On a portable milling machine, a slide ends its stroke against a solid stop. This part is the length of stop between a fixed post and the slide.

- The post has an upright flat, 13 mm wide and 19 high, with an M6 thread 13 deep at its middle, 10 mm above the floor.
- The slide must come to rest 40 mm in front of that flat.
- The slide's striking face is steel, flat and square to the M6 axis. It must not meet a screw. At two of a machine's three stops the face ends 6 mm to one side of that axis.
- The feed pushes with up to 6.8 kN until its clutch slips.
- Chips and damp air. The part must be replaceable from the slide's side.
- 60 a year.

A stop that takes 6.8 kN in plain compression wants a short, stout steel cylinder. I turn it from C45 bar and zinc plate it against damp.

Its length is the 40 mm asked for. The axis is only 10 mm above the floor, so a diameter of 17 leaves 1.5 mm underneath. One M6 screw runs through a 6.6 mm hole. Its head sits in a counterbore 11 wide and 10 deep, 4 mm below the striking face, so the slide never touches it. An M6x40 then reaches 10 mm into the post.

The weakest section is the chamfered rim round the counterbore, from 11 to 16 mm, which has 106 mm². Where the slide's face ends 6 mm from the axis, it misses 14.5 mm² of that rim: 6,800 N / 91.5 mm² = 74 MPa, far below the steel's yield. The 0.5 mm chamfers keep the rim from burring.

The part in CadQuery (millimetres):

```python
"""Stop sleeve, which lies level in the machine: z = 0 is on the post's flat, and z runs along the M6 axis toward the slide."""

import cadquery as cq

LEAD_IN = 0.5
STOP_D = 17
STOP_L = 40
STOP_SUNK = 10
SCREW_CLEARANCE_D = 6.6
SCREW_HEAD_D = 11

result = (
    cq.Workplane("XY")
    .circle(STOP_D / 2)
    .extrude(STOP_L)
    .faces("<Z or >Z")
    .edges()
    .chamfer(LEAD_IN)
    .faces(">Z")
    .workplane(origin=(0, 0, STOP_L))
    .cboreHole(SCREW_CLEARANCE_D, SCREW_HEAD_D, STOP_SUNK)
)
```
